We need the piece that fixes a bought skate wheel to a gear motor's shaft. Measure outward from the gearbox's face.

The shaft is 4 mm with a flat, 3.5 over the flat, and ends at 18; the flat starts at 3. Two screw heads, 7.5 from the axis, stand out to 7.1. The wheel's inner side is at 13. There it has a bearing seat 22 across and 7 deep, so the seat's floor is at 20. That floor is a 10 mm web with a 17 mm bore, and the wheel is not to be drilled. A matching seat on the outside takes a loose clamp disc, which will be drilled to suit your part.

The motor stalls at 0.39 N m, and the wheel carries about 4 N. It must run true, and come off for repair. Twenty a year.

The wheel runs only as true as this piece, so seat diameter and bore are turned in one chucking, from 6061 aluminium, which also holds small threads well. At 21.9 across it slips into the 22 seat. At 12 long it reaches from the web back to 8, which clears the motor's screw heads by 0.9.

A D-shaped bore would need broaching. A round 4 mm bore with an M3 set screw on the flat does the job. At stall the screw's flat tip, 2 across and so acting at most 1 off the axis, sees 0.39 / 0.001 = 390 N, which the long thread carries. It sits 2.5 from the inner end, just outside the wheel, where a key reaches it.

Three M3 threads on a 6.25 radius let the clamp screws pass inside the web's 17 mm bore with 0.75 to spare. They are turned so that the set screw runs midway between two of them.

The part in CadQuery (millimetres):

```python
"""Wheel adapter. Bored for the 4 mm D shaft, and turned for the wheel's 608 seat. z = 0 faces the motor."""

import cadquery as cq

LEAD_IN = 0.4
SEAT_D = 22
ADAPTER_D, ADAPTER_L = SEAT_D - 0.1, 12
CLAMP_R, CLAMP_SCREWS, CLAMP_ANGLE = 6.25, 3, 60
SET_SCREW_AT = 2.5
SHAFT_D = 4

adapter = (
    cq.Workplane("XY")
    .circle(ADAPTER_D / 2)
    .circle(SHAFT_D / 2)
    .extrude(ADAPTER_L)
    .faces("<Z or >Z")
    .edges()
    .chamfer(LEAD_IN)
    .faces(">Z")
    .workplane(origin=(0, 0, 0))
    .polarArray(CLAMP_R, CLAMP_ANGLE, 360, CLAMP_SCREWS)
    .hole(3)
)

set_screw = (
    cq.Workplane("YZ")
    .center(0, SET_SCREW_AT)
    .circle(3 / 2)
    .extrude(ADAPTER_D)
)

result = adapter.cut(set_screw)
```
